Scissors for nervous dogs must close without a clack, and this small piece ends the stroke. It sits on the flat end of a steel horn, 5.2 × 4 mm, over a hole 2 mm across and 5.5 mm deep with a 2.4 mm countersink. With the blades shut, the opposing steel face is 4.3 mm from the horn's end. Up to 28 N presses on the piece, a thousand times a day. It lies 62 mm behind the pivot and the blade tips 103.5 mm ahead, so any give shows up larger at the tips. Oil, water and disinfectant reach it. Volume: 5,000 a year.

Quiet closing asks for rubber, but every 0.1 mm of give lets the tips run 0.17 mm further, so it is a hard NBR, 90 Shore A, which also stands the oil. It is compression moulded with the parting at the shoulder.

The head is 4.2 mm across and 4.3 mm high, which fills the gap exactly. Under 28 N its full section carries 28 / 13.9 = 2 MPa. A 1.6 mm radius round the top leaves a small first contact that spreads as it is pressed, so the stop comes on gradually.

The stem is 1.9 mm across and 4.5 mm long. That leaves 0.05 mm all round for cyanoacrylate gel and 1 mm at the bottom of the hole for what is pushed ahead. A 0.3 mm chamfer starts it into the hole. The shoulder sets the height, so glue thickness in the hole does not change where the blades stop.

CAD program (OpenSCAD, mm):

```openscad
// Bumper.

$fn = 96;

BUMPER_D = 4.2;
BUMPER_L = 4.3;
BUMPER_FILLET = 1.6;
STEM_D = 1.9;
STEM_L = 4.5;
BREAK = 0.3;

eps = 0.01;

module bumper() {
    r = BUMPER_D / 2;
    rotate_extrude()
        polygon(concat(
            [[0, 0], [r, 0]],
            [for (a = [0 : 360 / $fn : 90])
                [r - BUMPER_FILLET + BUMPER_FILLET * cos(a),
                 BUMPER_L - BUMPER_FILLET + BUMPER_FILLET * sin(a)]],
            [[0, BUMPER_L]]
        ));
}

module stem() {
    r = STEM_D / 2;
    rotate_extrude()
        polygon([
            [0, -STEM_L],
            [r - BREAK, -STEM_L],
            [r, -STEM_L + BREAK],
            [r, eps],
            [0, eps]
        ]);
}

union() {
    bumper();
    stem();
}
```
